- Job: armour for a toy dinosaur's left side; a child clips an arm and a back fin to it and pulls them off. 200,000 a year.
- Datum: hip shaft; x toward the tail, z up, y out from the centre plane.
- Body: flat wall at y 18.5, open behind the arm, front at x -59.5, with a chest plate on it that ends at y 11.5; fluted sockets, 2.94 mm between the flutes, right through 5.6 mm bosses and 2.9 long, at (-39, 14.5) and (-9, 13.5); boss for a 2 mm screw at (-5.5, -19).
- Arm, at (-45, -1.2): 7.2 mm peg ending at y 18.2, its 8.1 mm barbs catching at y 19.9; 9.1 mm blade, braked by a 9 x 1 O-ring; arm's back at y 22.6. Takes 15 N each way.
- Fin: 6 x 3.6 mm tab from above, centred at x -23, y 22, rear end turned out 11 degrees; its latch catches 5.4 below the top, at z 18.3.
- A 7 mm crank hub turns at the datum. A 3 mm pin passes at (3, -20.9). The leg sweeps beyond y 22.9; ahead of x -18 it stays below z 10.

Two 3 mm pegs, pressed in 0.06 mm tight, place the flank on the body, and with one screw they hold it, so arm and fin can be pulled off without it. The arm's 15 N load the front peg with up to 19 N. Its fit presses with about 16 MPa on 13 mm2, which at a friction of 0.3 grips with some 60 N, and with half of that once the ABS has crept.

The plate is 1.4 mm of ABS, thinned to 0.95 mm in the sunk panel and 1 mm in the channel, and stiffened by raised ribs that end at y 22.2, short of the leg. At the shoulder a boss holds the O-ring in a 10.7 mm seat. Between seat and blade 0.8 mm is left for the 1 mm cord, a squeeze of a fifth. A 0.1 mm lip keeps the ring in when the arm is off. Behind it a ledge 1.2 mm thick takes the barbs, with a 9 mm recess for them to spring into.

The fin's tab enters a block 5.4 mm high and latches under it. A slide from above forms this socket.

At the front the armour wraps round the chest. Its hidden face leans 3 degrees, so that the stepped parting shuts without rubbing.

The part in CadQuery (millimetres):

```python
"""Left flank, in the torso's frame: origin on the hip shaft, x toward the tail, z up. It is built toward -y;
heights on SIDE and the y of FIN_PEG count outward. HIP, GUIDE and SHOULDER are x and z on the standing toy,
whose torso is pitched 15 degrees nose up; in_torso brings them into this frame."""

import math
import cadquery as cq

SIDE = cq.Plane.XZ()
PLAN = cq.Plane.XY()
DRAFT = 1.0
SHUT_OFF = 3.0  # draft of the edges from which a mould's core shuts on its cavity
PLAY = 0.2  # running clearance of moulded pieces
SCREW_CLEAR = 2.3
HIP = (127.5, 72.5)
PITCH = 15.0


def turned(point, angle, about=(0, 0)):
    """A point of the side view, turned anticlockwise about the origin and moved to about."""
    c, s = math.cos(math.radians(angle)), math.sin(math.radians(angle))
    return (about[0] + point[0] * c - point[1] * s, about[1] + point[0] * s + point[1] * c, *point[2:])


def in_torso(point):
    return turned((point[0] - HIP[0], point[1] - HIP[1]), PITCH)


def rect(a0, a1, b0, b1, radius=0):
    return [(a0, b0, radius), (a1, b0, radius), (a1, b1, radius), (a0, b1, radius)]


def oblong(start, end, width):
    """A slot with round ends about start and end."""
    angle = math.degrees(math.atan2(end[1] - start[1], end[0] - start[0]))
    return [turned(p, angle, start) for p in rect(-width / 2, math.dist(start, end) + width / 2, -width / 2, width / 2, width / 2)]


BODY = [(-59.5, -23.4, 2), (-55.4, -28, 2), (13, -28, 2), (14.6, -19.5, 2), (21, -19.5, 3), (24.5, -6, 14), (24.5, 11, 14), (20.5, 21.5, 4), (-46.5, 21.5, 3), (-50.6, 17.5, 3), (-50.8, 10.8, 3), (-59.5, 0.9, 3)]
FLANK_BACK, FLANK_FACE, FLANK_RIB = 18.6, 20.0, 22.2
FLANK = [(-62, -2.6, 1), (-51, 9.8, 2), (-42, 13.5), (-35, 15), (-29, 17), (-15, 18.6, 1), (-13, 14), (-4, 14, 2), (2, 17.4, 2), (17, 19, 3), (23, 10, 10), (25, -2, 14), (20.5, -19.6, 2),
         (9, -19.6), (6.6, -26.6, 2), (-33, -27.2), (-37, -22, 2), (-50, -21.4, 3), (-55.6, -24.6, 2), (-61.4, -21.6, 2), (-63.2, -17, 2)]
FLANK_PANEL = [(-55.6, -18.6, 1), (-54.6, -13, 1), (-36, -13, 1), (-36, -18.8, 1)]
FLANK_RIBS = [[(-35.4, 14.6, 0.5), (-31, 15.6, 0.5), (-29.2, -26.4), (-31.6, -31.8, 0.6), (-33.6, -26.6)], [(-18.4, 17.6, 0.5), (-14.6, 18.8, 0.5), (-14.6, -26.6), (-17.6, -31, 0.6), (-18.8, -26.6)]]
FLANK_SPIKE = [(-7.4, 13), (-1, 13), (-3, 20.6, 0.6), (-6.2, 20.4, 0.6)]
FLANK_RIM = [(15.8, 16.4), (17.4, 17.6), (22.4, 9.8, 10), (24.4, -2, 14), (20.1, -19), (18.1, -19), (22.3, -2, 12), (20.4, 9.2, 8)]
CHANNEL_X, CHANNEL_W, CROSS_BAR = -23.6, 6.4, (-12.6, -9)
FLANK_BROW = [(-60, -1.2), (-57.6, 1.4), (-56.4, -9, 4), (-57.6, -16, 2), (-54.6, -23, 1), (-57, -23.4, 1), (-60.2, -16.4, 2), (-59, -9, 4)]
COLUMN_BACK, COLUMN_RIBS = 11.9, [-3.6, -7.4, -11.2, -15]
FLANK_PEGS, FLANK_PEG_D = [(-39, 14.5), (-9, 13.5)], 3.0
FLANK_SCREW = (-5.5, -19)  # behind the thigh
LEG_Y = 28.0
GUIDE = (125.0, 51.5)
GUIDE_D = 3.0
LEG_BACK = -5.1
CAP_FLANGE_D = 10.6
SHOULDER = (83.7, 83.0)
ARM_BACK = 22.6
SHOULDER_PEG_D = 7.2
SHOULDER_LEDGE = 19.9
RING_SEAT_D = 10.7
RING_SEAT = 21.1
RING_LIP = 0.1
FIN_PEG = (-23.0, 22.0, 18.3)  # in the torso's frame; the fin's spike clears the hip at the top of its stroke
FIN_SPLAY = 11.0
FIN_TAB = (6.0, 3.6)
FIN_PEG_LENGTH = 5.4


def contour(workplane, points, inset=0.0):
    """The wire of an outline with its corners rounded, set in all round by inset."""
    if sum(p[0] * q[1] - q[0] * p[1] for p, q in zip(points, points[1:] + points[:1])) < 0:
        points = points[::-1]
    count, corners = len(points), [cq.Vector(p[0], p[1]) for p in points]
    sides = [corners[(k + 1) % count] - corners[k] for k in range(count)]
    ways = [side.normalized() for side in sides]
    turns = [math.atan2(ways[k - 1].cross(ways[k]).z, ways[k - 1].dot(ways[k])) for k in range(count)]
    radii = [p[2] if len(p) > 2 else 0 for p in points]
    takes = [r * math.tan(abs(t) / 2) for r, t in zip(radii, turns)]
    fits = [sides[k].Length / max(takes[k] + takes[(k + 1) % count], 1e-9) for k in range(count)]
    fits = [1 if fit > 0.9999 else 0.85 * fit for fit in fits]
    bends = []
    for k, (corner, turn) in enumerate(zip(corners, turns)):
        before, after = ways[k - 1], ways[k]
        inward = cq.Vector(-before.y - after.y, before.x + after.x) * (1 / (1 + before.dot(after)))
        corner = corner + inward * inset
        radius = radii[k] and max(radii[k] * min(fits[k - 1], fits[k]) - math.copysign(1, turn) * inset, 0.15)
        take = radius * math.tan(abs(turn) / 2)
        crown = corner + inward.normalized() * math.copysign(radius * (1 / math.cos(turn / 2) - 1), turn)
        bends.append((corner - before * take, crown, corner + after * take))
    wire = workplane.moveTo(bends[0][0].x, bends[0][0].y)
    for (start, crown, end), following in zip(bends, bends[1:] + bends[:1]):
        if (end - start).Length > 1e-6:
            wire = wire.threePointArc(crown, end)
        if (following[0] - end).Length > 1e-6:
            wire = wire.lineTo(following[0].x, following[0].y)
    return wire.close()


def stack(*levels, on=SIDE):
    """A ruled loft through levels (outline, height) or (outline, height, inset)."""
    wires = [contour(cq.Workplane(on).workplane(offset=height), points, *inset).val() for points, height, *inset in levels]
    return cq.Solid.makeLoft(wires, True)


def slab(points, start, end, edge=0.0, bevel=0.0, draft=DRAFT):
    """A drafted extrusion from the height start to end, where its edge is rounded or bevelled."""
    way = math.copysign(1, end - start)
    top = (abs(end - start) - bevel) * math.tan(math.radians(draft))
    levels = [(points, start), (points, end - way * bevel, top)]
    if bevel:
        levels.append((points, end, top + bevel))
    solid = stack(*levels)
    return solid.fillet(edge, solid.faces("<Y").Edges()) if edge else solid


def revolved(profile, at=(0, 0), on=SIDE):
    """A profile of (radius, height) revolved about the plane's normal through at."""
    centre = on.toWorldCoords((at[0], at[1], 0))
    section = cq.Workplane(cq.Plane(centre, on.xDir, on.xDir.cross(on.zDir)))
    return contour(section, profile).revolve(360, (0, 0), (0, 1)).val()


def disc(at, diameter, start, end, edge=0.0, bevel=0.0, draft=DRAFT, on=SIDE):
    """A round boss, peg or hole: like slab."""
    top = diameter / 2 - abs(end - start) * math.tan(math.radians(draft))
    rim = [(top, end - math.copysign(bevel, end - start)), (top - bevel, end)] if bevel else [(top, end, edge)]
    return revolved([(0, start), (diameter / 2, start), *rim, (0, end)], at, on)


def pin(at, diameter, start, end, bevel=0.0, on=SIDE):
    """A seat or peg without draft."""
    return disc(at, diameter, start, end, bevel=bevel, draft=0, on=on)


def bore(at, diameter, mouth, floor, lead=0.3):
    """A hole without draft, with a lead-in at its mouth."""
    way, r = math.copysign(1, floor - mouth), diameter / 2
    return revolved([(0, mouth), (r + lead, mouth), (r, mouth + way * lead), (r, floor), (0, floor)], at)


def ring(at, outer, inner, start, end):
    """A raised ring, or a ring groove."""
    lean = abs(end - start) * math.tan(math.radians(2 * DRAFT))
    return revolved([(inner / 2, start), (outer / 2, start), (outer / 2 - lean, end), (inner / 2 + lean, end)], at)


def flank_room():
    """All behind the flank but the column that wraps round the chest, whose hidden face leans with the step of the parting."""
    return slab(rect(BODY[0][0] - PLAY, 40, -45, 35), FLANK_BACK, 0, draft=-SHUT_OFF)


def barb_room():
    return pin(in_torso(SHOULDER), SHOULDER_PEG_D + 1.8, FLANK_BACK, SHOULDER_LEDGE)


def ring_seat():
    r, mouth = RING_SEAT_D / 2, ARM_BACK - PLAY
    return revolved([(0, RING_SEAT), (r, RING_SEAT), (r, mouth - 0.45), (r - RING_LIP, mouth - 0.3), (r - RING_LIP, mouth), (0, mouth)], in_torso(SHOULDER))


def fin_socket():
    """Takes the fin's tab, whose latch catches under the block."""
    x, y, z = FIN_PEG
    hole = [turned(p, -FIN_SPLAY, (x, -y)) for p in rect(-FIN_TAB[0] / 2, FIN_TAB[0] / 2, -FIN_TAB[1] / 2, FIN_TAB[1] / 2)]
    return stack((hole, z - FIN_PEG_LENGTH - 2.4, -0.02), (hole, z - 0.3, -0.1), (hole, z, -0.4), (hole, 50, -0.4), on=PLAN)


def group(*solids):
    return cq.Workplane().add(list(solids))


def make_left_flank():
    shoulder, guide = in_torso(SHOULDER), in_torso(GUIDE)
    return (
        cq.Workplane(obj=slab(FLANK, COLUMN_BACK, FLANK_FACE, bevel=0.6))
        .cut(group(pin((CHANNEL_X, -FLANK_FACE - 9.6), 20, -28, 11, on=PLAN)))
        .union(group(*[disc((-61.7, z), 3.6, COLUMN_BACK, 18, edge=1.2) for z in COLUMN_RIBS]))
        .union(group(*[slab(points, FLANK_BACK, FLANK_RIB, bevel=0.9) for points in FLANK_RIBS], slab(FLANK_BROW, FLANK_BACK, 21.4, bevel=0.7)))
        .union(group(slab(FLANK_SPIKE, FLANK_BACK, 21.4, bevel=0.8), slab(FLANK_RIM, FLANK_BACK, 21, bevel=0.6)))
        .union(group(*[slab(oblong((x, -26), (x, 12), 1.2), FLANK_BACK, 20.8, edge=0.4) for x in (CHANNEL_X - CHANNEL_W / 2 - 0.6, CHANNEL_X + CHANNEL_W / 2 + 0.6)]))
        .union(group(slab(rect(-30, -17.6, *CROSS_BAR), FLANK_BACK, 21.3, bevel=0.8), slab(rect(-56.6, -33, *CROSS_BAR), FLANK_BACK, 20.7, bevel=0.6)))
        .union(group(*[disc(at, 7.6, FLANK_BACK, FLANK_RIB, edge=0.6) for at in FLANK_PEGS]))
        .union(group(disc(shoulder, 18.4, FLANK_BACK, ARM_BACK - PLAY, bevel=0.4), disc(guide, CAP_FLANGE_D - 0.6, FLANK_BACK, LEG_Y + LEG_BACK - PLAY, bevel=0.4)))
        .union(group(slab(rect(FIN_PEG[0] - 4.6, FIN_PEG[0] + 4.8, FIN_PEG[2] - FIN_PEG_LENGTH, FIN_PEG[2], 0.6), FLANK_BACK, FIN_PEG[1] + 3.8, bevel=0.3, draft=0.5)))
        .cut(group(flank_room()))
        .cut(group(
            slab(FLANK_PANEL, FLANK_FACE + 0.1, FLANK_FACE - 0.45, draft=20),
            pin((0, 0), 22, 18, 21),
            bore(guide, GUIDE_D + PLAY, LEG_Y + LEG_BACK - PLAY, 18),
            bore(shoulder, SHOULDER_PEG_D + PLAY, RING_SEAT, 18),
            barb_room(),
            fin_socket(),
        ))
        .cut(group(ring_seat(), ring(shoulder, 15.8, 13, FLANK_BACK - 0.1, 20.9), pin(FLANK_SCREW, SCREW_CLEAR, 18, 21)))
        .union(group(*[pin(at, FLANK_PEG_D, FLANK_BACK + 0.5, 15.6, bevel=0.3) for at in FLANK_PEGS]))
    )


result = make_left_flank()
```
